A robot arm stands on a 15 mm aluminium deck, and its four bolts need something to pull against underneath. The arm's vertical axis is the datum.

The bolts are M12 on a 182 mm square. They come from above and reach 13 mm below the deck. Two M6 screws, 60 mm left and right of the axis, also come from above and hold your part before the arm arrives. They reach 11.5 mm below the deck.

Frame rails limit the room: their faces are 120 mm to either side of the axis and 115 mm behind it. Electrics fill the cabinet below, so nobody can hold a nut there. The arm tilts its foot with up to 430 N m. Indoor use, 60 a year.

With no access from below, the part has to carry the threads itself. A 12 mm plate of S235 gives the M12 bolts one diameter of steel thread. At 430 N m a pair of bolts 182 mm from the other pair pulls with 430 / 0.182 / 2 = 1.2 kN each, which is little for M12.

The plate also stiffens the deck between the rails. Per millimetre of width, 12 mm of steel adds 210,000 × 12³ / 12 to the deck's 70,000 × 15³ / 12, so the two together are 2.5 times as stiff as the deck alone.

At 226 mm square it clears the side rails by 7 mm and the rear one by 2 mm. An 80 mm hole in the middle, away from all threads, saves 0.5 kg. The outline is laser cut, the threads are drilled and tapped in a jig, and zinc protects the surface.

The model, in FreeCAD:

```python
"""Backing plate."""

import FreeCAD as App
import Part
from FreeCAD import Vector

FOOT_BOLTS = 182
BACKING = (230, 12)
BACKING_SCREW_X = 60


def grid_of(w, h):
    return [Vector(x, y, 0) for x in sorted({-w / 2, w / 2}) for y in sorted({-h / 2, h / 2})]


def rod(d, z0, z1, at=Vector(0, 0, 0)):
    """A cylinder along z."""
    return Part.makeCylinder(d / 2, z1 - z0, at + Vector(0, 0, z0))


def slab(w, h, r, z0, z1):
    """A rectangle with round corners, extruded."""
    box = Part.makeBox(w, h, z1 - z0, Vector(-w / 2, -h / 2, z0))
    corners = [e for e in box.Edges if e.BoundBox.ZLength > (z1 - z0) / 2]
    return box.makeFillet(r, corners)


FOOT_BOLT_PLACES = grid_of(FOOT_BOLTS, FOOT_BOLTS)

size, t = BACKING
plate = slab(size - 4, size - 4, 8, 0, t)
holes = [rod(12, 0, t, p) for p in FOOT_BOLT_PLACES]
holes += [rod(6, 0, t, p) for p in grid_of(2 * BACKING_SCREW_X, 0)]
holes.append(rod(80, 0, t))

result = plate.cut(holes)
Part.show(result)
```
